A 12.1 kg battery slides down into a drone and must lock by itself at both ends. Design the moving catch for one end.

- Datum: beam top, beam middle; x outboard, z up.
- It turns with a 4 x 24 mm pin at x -12, z 11, which runs free in 4.2 mm holes through guide cheeks 16.6 mm apart. The guide's floor is at z 4.
- The pack's rail face is at x -20. Above it is a recess 20 mm wide and 5 mm deep, to x -25, whose ledge slopes up outboard at 22 degrees from z 35.4.
- A coil spring, 6.4 mm inside and 15 mm long when fitted, stands on the floor at x 0 and pushes up with about 10 N.
- The descending rail must push the catch aside. A thumb releases it; the guide stops it at 15 degrees.
- Upward pull at 3 g: 180 N.
- Dust and spray. 100,000 a year.

Hook, hub and thumb button have to move as one, and 100,000 a year pays for a die. I cast them in A380 around one 4 mm web, drill and ream the hub to press on the pin, and paint the part.

The hook's underside is raked 22 degrees, square to the line from the ledge to the pivot (10.5 across, 26 up). A pull on the pack therefore passes through the pin and does not turn the latch open. The nose fills the 5 mm recess with 0.6 mm of lift below it. Above, a long ramp lets the rail push the hook outboard.

The hook's arm is 4 x 16 mm. The pull, about 190 N along the line to the pivot, passes 6 mm from its middle, so 190 x 6 / 43 plus direct tension gives about 30 MPa, against 160 for the alloy.

The button reaches outboard over the spring, with a peg to centre it. With the pack out, a toe below the hook comes to rest on the guide's floor.

The part in CadQuery (millimetres):

```python
"""Battery latch."""

import math
import cadquery as cq

DRAFT = 1  # usual draft of moulds and dies
SIDES = (1, -1)
BEAM_X = 172
BEAM_H = 60
BEAM_TOP = BEAM_H / 2
BATTERY_W = 290
GUIDE_T = 4
PACK_RAIL = BATTERY_W / 2 + 7
CATCH_Z = 66
CATCH_BARB = 5
CATCH_RAKE = 22
PAWL_PIN = (-12, 11)
PAWL_PIN_D = 4
PAWL_W = 16
PAWL_T = 4
BUTTON_Z = 19
BUTTON_END = 15
SPRING_PEG = (5.8, 2.5)
Z = cq.Vector(0, 0, 1)


def outline(points, inset=0.0):
    """A wire through counterclockwise corners (x, y) or (x, y, radius), moved inward by inset."""
    spots = [cq.Vector(p[0], p[1], 0) for p in points]
    corners = []
    for k, spot in enumerate(spots):
        into = (spot - spots[k - 1]).normalized()
        away = (spots[(k + 1) % len(spots)] - spot).normalized()
        bend = math.atan2(into.cross(away).z, into.dot(away))
        spot = spot + Z.cross(into + away).normalized() * (inset / math.cos(bend / 2))
        if len(points[k]) == 2:
            corners.append([spot])
            continue
        radius = points[k][2] - math.copysign(inset, bend)
        lead = radius * math.tan(abs(bend) / 2)
        middle = spot + (away - into).normalized() * (radius / math.cos(bend / 2) - radius)
        corners.append([spot - into * lead, middle, spot + away * lead])
    edges = []
    for corner, following in zip(corners, corners[1:] + corners[:1]):
        if len(corner) == 3:
            edges.append(cq.Edge.makeThreePointArc(*corner))
        edges.append(cq.Edge.makeLine(corner[-1], following[0]))
    return cq.Wire.assembleEdges(edges)


def span(x0, x1, y0, y1, radius):
    """The corners of a rectangle."""
    return [(x, y, radius) for x, y in ((x0, y0), (x1, y0), (x1, y1), (x0, y1))]


def slope(angle):
    return math.tan(math.radians(angle))


def pad(points, half, draft=DRAFT):
    """Extrudes an XZ outline to both sides; it narrows away from its plane by the draft."""
    sections = [
        outline(points, abs(h) * slope(draft)).moved(cq.Plane.named("XZ", (0, -h, 0)).location)
        for h in (-half, 0, half)
    ]
    return cq.Workplane(obj=cq.Solid.makeLoft(sections, True))


def boss(at, along, d, length, draft=DRAFT):
    """A round boss, d across at its foot."""
    return cq.Solid.makeCone(d / 2, d / 2 - length * slope(draft), length, cq.Vector(*at), cq.Vector(*along))


def battery_latch_casting():
    """Hook, hub and button on one web. The pack's rail pushes the hook aside on its ramp, and the spring then holds the nose against the pack.
    With the pack out, the toe stands on the guide."""
    (x, z), nose, barb, half = PAWL_PIN, PACK_RAIL - CATCH_BARB - BEAM_X, CATCH_Z - BEAM_TOP, PAWL_W / 2
    front, toe = nose + CATCH_BARB + 2, GUIDE_T + 0.25
    back = front + PAWL_T
    hook = [
        (front, z),
        (front + 0.6, toe, 0.5),
        (back, toe, 1),
        (back, barb + 9, 10),
        (back + 1.5, barb + 18, 1),
        (back - 1.5, barb + 18, 1),
        (nose, barb + 2.5, 2),
        (nose, barb, 0.5),
        (front, barb + (front - nose) * slope(CATCH_RAKE), 0.8),
    ]
    button = span(front + 1, BUTTON_END, BUTTON_Z, BUTTON_Z + PAWL_T, 1.2)
    web = [(front + 1, z), (x + 4, z), (x + 6.5, BUTTON_Z + 2), (back - 0.5, barb + 12), (front + 1, barb + 5)]

    latch = pad(hook, half).union(pad(button, half)).union(pad(web, PAWL_T / 2, draft=2))
    for side in SIDES:
        latch = latch.union(cq.Workplane(obj=boss((x, 0, z), (0, side, 0), 10.5, half, 1.5)))
    peg = boss((0, 0, BUTTON_Z + 0.2), (0, 0, -1), SPRING_PEG[0], SPRING_PEG[1] + 0.2, 8)
    return latch.union(cq.Workplane(obj=peg))


pin_hole = (
    cq.Workplane("XZ", origin=(PAWL_PIN[0], 0, PAWL_PIN[1]))
    .circle((PAWL_PIN_D - 0.02) / 2)
    .extrude(PAWL_W, both=True)
)

result = battery_latch_casting().cut(pin_hole)
```
